Four ties, 490 mm apart, hold the side walls of a chip conveyor's casing 445 mm apart and prop the two tracks on which its loaded belt rolls; that makes 800 a year. Heights count from the casing's underside: the tracks' undersides are at 79.2 mm, each 39 mm wide along its wall, the rollers' flanges hang to 81.5 mm just inside them, and the returning belt below reaches up to 45.5 mm. At worst one tie carries all 30 kg of chips and 9 kg of belt, 39 × 9.81/2 = 191 N on each track, 33 mm from the wall, while emulsion and fines run over it.

There are 33.7 mm between the tracks' undersides and the returning belt, and the tie must cross the whole casing in that space. A rolled S235 angle of 25 × 25 × 3 mm fits. Its flat leg lies under both tracks, about 2 mm below the roller flanges, and its upright leg ends 8.7 mm above the lower run.

The load acts close to the walls, so bending is small: 191 × 33 = 6,300 N mm, over a section modulus of about 465 mm³, is 14 MPa.

The piece is sawn square to 445 mm and has no holes or bends. Its length sets the distance between the side walls while they are welded, which keeps the tracks in line with the belt's rollers. Standard angle needs only that one cut, so 800 a year call for no tooling. It is painted with the casing.

The model, in FreeCAD:

```python
"""Cross member. Angle under the upper tracks. Origin: its heel."""

import FreeCAD as App
import Part
from FreeCAD import Vector

WIDTH = 451
WALL = 3
SIDE_X = WIDTH / 2
INNER_X = SIDE_X - WALL
CROSS_SIZE = 25

profile = Part.makePolygon([
    Vector(-INNER_X, 0, 0),
    Vector(-INNER_X, CROSS_SIZE, 0),
    Vector(-INNER_X, CROSS_SIZE, -WALL),
    Vector(-INNER_X, WALL, -WALL),
    Vector(-INNER_X, WALL, -CROSS_SIZE),
    Vector(-INNER_X, 0, -CROSS_SIZE),
    Vector(-INNER_X, 0, 0),
])

result = Part.Face(profile).extrude(Vector(2 * INNER_X, 0, 0))
Part.show(result)
```
